- Joins one landing leg to the flat underside of a drone's hub.
- The hub plate is 2.5 mm thick, with four 3.4 mm holes on a 26 mm square.
- The leg is an 18 mm drawn tube. Its axis meets the plate's underside at the middle of the square and splays 19 degrees outward from vertical. The tube ends 9 mm short of the plate, measured along its axis.
- Heavy landing: 147 N upward at the foot, 582 mm down the leg. That is up to 28 N m at the plate if nothing lower down ties the legs.
- The leg must come out for replacement, with the socket left in place.
- Outdoors, on wet and dirty ground.
- Quantity: 800 a year.

The angle belongs in this part, so that leg and plate both stay plain. I mill it from 6061 in three settings: square to the plate, along the leg, and across it for the screw and slit.

The flange is 35 mm square. Its lower face is square to the leg, which makes it a wedge: 6.1 mm thick at the outer screws and 15 mm at the inner ones. M3 x 8 screws from above reach 5.5 mm into it, so they hold fully even on the thin side. At 28 N m each of the two pulling screws takes about 28 / 0.026 / 2 = 540 N.

A sleeve 22.4 mm across grips 33 mm of the tube, and the bore's floor sets its depth. The bore is 0.15 mm over the tube. One M3 screw near the mouth closes a sawn slit on the inner side, and slackening it frees the leg.

The part in CadQuery (millimetres):

```python
"""Leg socket. z runs down the leg, y outward."""

import math
import cadquery as cq

CLEAR = {3: 3.4, 4: 4.5}
PITCH = {3: 0.5, 4: 0.7, 6: 1, 12: 0.75, 20: 1.5}
SPOT_D = 6.4
SEAT = 0.15
SLIT = 1.2
SAW_D = 50
LEG_D = 18
LEG_SPLAY = 19
LEG_HEAD = 9
TEE_D = 23
EAR_W = 10
SOCKET_SQUARE, SOCKET_PITCH, SOCKET_FLOOR, SOCKET_L = 35, 26, 10, 42
SOCKET_SCREW, SOCKET_SAW = (13.5, 34), (27, 36)

splay = math.radians(LEG_SPLAY)
SOCKET_FLANGE = cq.Plane(
    origin=(0, 0, 0), xDir=(1, 0, 0), normal=(0, math.sin(splay), -math.cos(splay))
)  # against the hub plate, seen from the socket

ear, at = SOCKET_SCREW

flange = (
    cq.Workplane(SOCKET_FLANGE)
    .placeSketch(cq.Sketch().rect(SOCKET_SQUARE, SOCKET_SQUARE).vertices().fillet(4))
    .extrude(-20)
    .cut(cq.Workplane("XY", origin=(0, 0, SOCKET_FLOOR)).rect(60, 80).extrude(50))
)

ears = (
    cq.Workplane("XY", origin=(0, 0, SOCKET_FLOOR))
    .center(0, -ear + 4.3)
    .rect(EAR_W, 16)
    .extrude(SOCKET_L - SOCKET_FLOOR)
    .edges("|Z")
    .fillet(1)
)
# the outline turns inward where the ears leave the round
sleeve = (
    cq.Workplane("XY", origin=(0, 0, SOCKET_FLOOR))
    .circle(TEE_D / 2 - 0.3)
    .extrude(SOCKET_L - SOCKET_FLOOR)
    .union(ears)
    .edges(cq.selectors.BoxSelector((-6, -11, SOCKET_FLOOR + 1), (6, -9, SOCKET_L - 1)))
    .fillet(4.2)
)

# leg bore, with a lead-in at its mouth
leg = cq.Workplane("XY", origin=(0, 0, SOCKET_L)).circle((LEG_D + SEAT) / 2).extrude(-(SOCKET_L - LEG_HEAD))
socket = (
    flange.union(sleeve)
    .cut(leg)
    .edges(cq.selectors.NearestToPointSelector((0, 0, SOCKET_L)))
    .chamfer(0.5)
)

# a spot face and a clearance hole in one ear, a thread in the other
pinch = cq.Workplane("YZ", origin=(EAR_W / 2, -ear, at))
socket = (
    socket.cut(pinch.circle(SPOT_D / 2).extrude(10))
    .cut(pinch.circle(3 / 2).extrude(-(EAR_W + 3)))
    .cut(pinch.circle(CLEAR[3] / 2).extrude(-EAR_W / 2))
)

# tapped holes, with the tap drill three pitches deeper
taps = cq.Workplane(SOCKET_FLANGE).rarray(SOCKET_PITCH, SOCKET_PITCH, 2, 2)
socket = (
    socket.cut(taps.circle(3 / 2).extrude(-7))
    .cut(taps.circle((3 - PITCH[3]) / 2).extrude(-(7 + 3 * PITCH[3])))
)

saw = (
    cq.Workplane("YZ")
    .center(-SOCKET_SAW[0], SOCKET_L + 10)
    .slot2D(2 * (SOCKET_L + 10 - SOCKET_SAW[1]) + SAW_D, SAW_D, 90)
    .extrude(SLIT / 2, both=True)
)

result = socket.cut(saw)
```
